The operator of an internal grinding machine feeds the wheel by hand with this handwheel. One turn adds 1.25 mm to the bore's diameter, and he must be able to set 0.01 mm by feel.

Distances are from the face on which the hub seats, forward along the shaft:
- Shaft: 19.96 mm, plain up to 35 mm, then an M12 thread. A key 6 x 25 mm is centred at 18 mm.
- A knob on that thread clamps the hub against the dial behind it, by a face 40 mm across.
- Dial: 216 mm across, its flat front 2 mm behind the seat, graduated on its bevelled edge. With the knob slack, fingers must be able to turn it.
- A crank handle screws in by an M10 stud 13 mm long.
- Used all shift, in coolant mist and grinding dust.
- 30 machines a year, one each.

Fine setting asks for a large rim. At 244 mm across, 0.01 mm on the diameter is 1/125 of a turn, or 244 x 3.14 / 125 = 6.1 mm at the rim, which a hand can judge.

The three flat spokes are dished. They carry the rim forward, so that 26 mm stay free between it and the dial for fingers.

I have it sand cast in iron, parted at the middle of the rim, with a core in its dish. Cut from solid, a disc this size would mostly become chips. Rim and hub faces are then turned, the bore reamed to 20 mm and its keyway broached.

The hub is 36 mm long, 1 mm more than the plain part of the shaft, so the knob presses on the hub and not on the shaft's shoulder. The handle's hole lies 106 mm from the axis, between two spokes, and is tapped 14 mm deep to take the whole stud.

The part in CadQuery (millimetres):

```python
"""Feed handwheel. Z runs forward along the shaft; the face on which the hub seats lies at z = 184."""

import math
import cadquery as cq

STOCK = 3
BLEND = 4
PITCH = {10: 1.5}
KEYS = {6: 2.8}  # DIN 6885: depth in hub

HUB_FACE_D = 60
FEED_RIM_R, FEED_RIM_Z, FEED_HUB_Z = (98, 122), (208, 232), (184, 220)
FEED_HANDLE, FEED_SPOKE_LINE = (106, 0, FEED_RIM_Z[1]), [(18, 202), (108, sum(FEED_RIM_Z) / 2)]


def cylinder(d, span, at=(0, 0)):
    """A boss or bore along Z."""
    return cq.Workplane("XY", origin=(at[0], at[1], span[0])).circle(d / 2).extrude(span[1] - span[0])


def inside_corners(part):
    """The sharp hollow edges of a casting, which the patternmaker fillets."""
    # where the spokes run into the hub and the rim, without the long edges of the spokes
    return part.edges("not(%CIRCLE or %LINE)").filter(
        lambda e: not 40 < math.hypot(e.Center().x, e.Center().y) < 90
    )


def tapped(at, d, depth):
    """A blind thread down from a point, with the tap drill's run-out."""
    core = (d - PITCH[d]) / 2
    floor = depth + 3 * PITCH[d]
    return (
        cq.Workplane("XZ", origin=at)
        .polyline([(0, 0), (d / 2, 0), (d / 2, -depth), (core, -depth), (core, -floor), (0, -floor - 0.6 * core)])
        .close()
        .revolve(360, (0, 0, 0), (0, 1, 0))
    )


def feed_handwheel_casting():
    (inner, rim), back, front = FEED_RIM_R, FEED_RIM_Z[0], FEED_RIM_Z[1] + STOCK
    z0, z1 = FEED_HUB_Z[0] - STOCK, FEED_HUB_Z[1] + STOCK
    ring = (
        cq.Workplane("XZ")
        .moveTo(inner + 9, back)
        .lineTo(rim + STOCK, back)
        .lineTo(rim + STOCK, front)
        .lineTo(inner + 12, front)
        .tangentArcPoint((inner, front - 12), relative=False)
        .lineTo(inner, back + 9)
        .tangentArcPoint((inner + 9, back), relative=False)
        .close()
        .revolve(360, (0, 0, 0), (0, 1, 0))
    )
    hub = (
        cq.Workplane("XZ")
        .polyline([(0, z0), (30, z0), (31.5, z1), (0, z1)])
        .close()
        .revolve(360, (0, 0, 0), (0, 1, 0))
        .faces(">Z")
        .edges()
        .fillet(9)
    )

    # a flat, dished spoke
    (r0, h0), (r1, h1) = FEED_SPOKE_LINE
    spoke = (
        cq.Workplane("YZ", origin=(r0, 0, h0))
        .slot2D(38, 11)
        .workplane(offset=r1 - r0)
        .center(0, h1 - h0)
        .slot2D(32, 11)
        .loft()
    )
    wheel = hub
    for angle in (60, 180, 300):
        wheel = wheel.union(spoke.rotate((0, 0, 0), (0, 0, 1), angle))
    wheel = inside_corners(wheel.union(ring)).fillet(BLEND)

    return wheel.union(cylinder(20, (sum(FEED_RIM_Z) / 2 - 1, front - 0.5), FEED_HANDLE[:2]))


def feed_handwheel_rim():
    return cylinder(2 * FEED_RIM_R[1], FEED_RIM_Z).edges("%CIRCLE").fillet(7)


outline = feed_handwheel_rim().union(
    cylinder(2 * FEED_RIM_R[1] - 18, (FEED_HUB_Z[0], sum(FEED_RIM_Z) / 2))
)
keyway = cq.Workplane("XY", origin=(0, 0, FEED_HUB_Z[0])).box(
    20 / 2 + KEYS[6], 6, FEED_HUB_Z[1] - FEED_HUB_Z[0], centered=(False, True, False)
)

wheel = (
    feed_handwheel_casting()
    .intersect(outline)
    .cut(cylinder(HUB_FACE_D + 4, (FEED_HUB_Z[1], FEED_RIM_Z[1])))
    .cut(tapped(FEED_HANDLE, 10, 14))
    .cut(cylinder(20, FEED_HUB_Z))
    .cut(keyway)
)

result = wheel
```
